An axial impeller stands on top of a pool cleaner's motor box and needs a duct round it. The impeller is 62 mm across and turns at 2,500 rpm, moving about 16 cubic metres of water an hour upward.

Take the pump's axis and the tops of the lid's four bosses as datum. The blades reach from 22 to 43 mm above the bosses. The bosses stand on 85 x 40 mm about the axis, are 9.5 mm across at the top, and have 3 mm holes for tapping screws of 3.5 x 13 with 6.6 mm heads. The cleaner's hood is 69 mm above them. Water must reach the impeller from all sides below the duct.

There is no load beyond the water and handling knocks. It sits in chlorinated pool water up to 35 °C, and customers see it when they open the cleaner. Yearly need: 50,000.

What matters is a round bore close to the blades, on legs that leave the inflow open. I choose ABS: it shrinks little in the mould, so the ring stays round, and it has a good surface.

The ring is 70 mm outside with a 64 mm bore, which leaves 1 mm at the blade tips. It is 22 mm tall, with a 1.5 mm lip below that starts 27.5 mm above the bosses, so the lowest part of the blades stays open to the inflow. Four hollow legs reach down to the bosses, each tied to the ring by two webs.

A 10 mm well runs down each leg to a 3 mm floor, so the short 13 mm screw is enough and its head has room. A skirt of 2.5 mm round the inner half of each boss locates the foot. The leg walls are about 2 mm thick, near the webs' thickness. The windows between webs, leg and ring have 1.1 mm corner radii. Core pins from above form the wells, and the ring's faces have 0.6 degrees of draft.

The model, in CadQuery:

```python
"""Shroud."""

import math
import cadquery as cq

SIDES = (1, -1)
BOSS_D = 10
SHROUD_D, SHROUD_BORE, SHROUD_TOP, SHROUD_H = 70, 64, 182, 22
LEG_X, LEG_Y, LEG_D, LEG_BORE, LEG_Z, LEG_FLOOR, LEG_SKIRT = 42.5, 20, 13.6, 10, 131, 3, 2.5
LEGS = [(s * LEG_X, t * LEG_Y) for s in SIDES for t in SIDES]
WEB_T, WEB_NOTCH, SHROUD_LIP = 2, 2.5, 1.5
WEB_ROOT = 1.1  # radius in the corners of the window between each pair of webs
WEBS = [((43.9, 25.5), (25, 21.2)), ((45.7, 15.3), (32.6, 6))]


def lean(height, draft):
    return height * math.tan(math.radians(draft))


def turned(points):
    """The outline (r, z) revolved about z."""
    return cq.Workplane("XZ").polyline(points).close().revolve(360, (0, 0, 0), (0, 1, 0))


def peg(x, y, d, z0, z1, draft=1):
    """A round of d at z0 that narrows toward z1."""
    return turned([(0, z0), (d / 2, z0), (d / 2 - lean(abs(z1 - z0), draft), z1), (0, z1)]).translate((x, y, 0))


def rib(a, b, thick, z0, z1, draft=1):
    """A straight rib from a to b."""
    dx, dy = b[0] - a[0], b[1] - a[1]
    plane = cq.Plane(origin=((a[0] + b[0]) / 2, (a[1] + b[1]) / 2, z0), xDir=(dx, dy, 0), normal=(0, 0, 1))
    return cq.Workplane(plane).rect(math.hypot(dx, dy), thick).extrude(z1 - z0, taper=draft)


def make_shroud():
    """z = 0 is the ring's lower edge, above its lip; the bosses' tops lie at z = -29. LEG_Z and SHROUD_TOP count from the motor box's underside."""
    foot, draft = LEG_Z - SHROUD_TOP + SHROUD_H, lean(SHROUD_H, 0.6)
    r, outer, inner = LEG_D / 2, SHROUD_D / 2, SHROUD_BORE / 2

    shroud = turned([
        (inner, 0),
        (inner + 0.2, -SHROUD_LIP),
        (inner + 1.5, -SHROUD_LIP),
        (outer + draft - 0.4, 0),
        (outer + draft, 0),
        (outer, SHROUD_H - 0.6),
        (outer - 0.6, SHROUD_H),
        (inner + draft + 0.5, SHROUD_H),
        (inner + draft, SHROUD_H - 0.5),
    ])
    for a, b in WEBS:
        for sx in SIDES:
            for sy in SIDES:
                shroud = shroud.union(rib((sx * a[0], sy * a[1]), (sx * b[0], sy * b[1]), WEB_T + 0.3, 0, SHROUD_H, 0.6))
    for x, y in LEGS:
        shroud = shroud.union(peg(x, y, LEG_D + 0.3, 0, SHROUD_H, 0.6))

    # the upright corners of the windows, where the flat webs meet the round legs and ring
    windows = sorted(shroud.faces(">Z").val().innerWires(), key=lambda w: w.Length())[:len(LEGS)]
    shroud = shroud.edges().filter(
        lambda e: e.geomType() != "LINE"
        and e.BoundingBox().zlen > SHROUD_H / 2
        and min(e.distance(w) for w in windows) < WEB_T / 2
    ).fillet(WEB_ROOT)

    for x, y in LEGS:
        leg = turned([(0, foot - LEG_SKIRT), (r - 0.2, foot - LEG_SKIRT), (r + 0.15, 0), (0, 0)])
        shroud = shroud.union(leg.translate((x, y, 0)))
        shroud = shroud.cut(peg(x, y, LEG_BORE, SHROUD_H, foot + LEG_FLOOR, 0.55))
        # the skirt stays on the inner half, round the lid's boss
        skirt = cq.Plane(origin=(x, y, foot - LEG_SKIRT), xDir=(x, y, 0), normal=(0, 0, 1))
        shroud = shroud.cut(cq.Workplane(skirt).circle(BOSS_D / 2).extrude(LEG_SKIRT))
        shroud = shroud.cut(cq.Workplane(skirt).box(LEG_D, 2 * LEG_D, LEG_SKIRT, centered=(False, True, False)))
        shroud = shroud.cut(cq.Workplane("XY", origin=(x, y, foot)).circle(1.9).extrude(LEG_FLOOR))

    # a notch in each inner web, beside the ring
    notch = (
        peg(0, 0, SHROUD_D + 2 * WEB_NOTCH, SHROUD_H, SHROUD_H - WEB_NOTCH, 3)
        .cut(cq.Workplane("XY").circle(outer + 0.1).extrude(SHROUD_H))
        .intersect(cq.Workplane("XY").box(2 * SHROUD_D, 2 * WEBS[1][0][1], 3 * SHROUD_H))
    )
    shroud = shroud.cut(notch)

    bore = turned([
        (0, 0),
        (inner, 0),
        (inner + draft, SHROUD_H - 0.5),
        (inner + draft + 0.5, SHROUD_H),
        (0, SHROUD_H),
    ])
    return shroud.cut(bore, clean=False)


result = make_shroud()
```
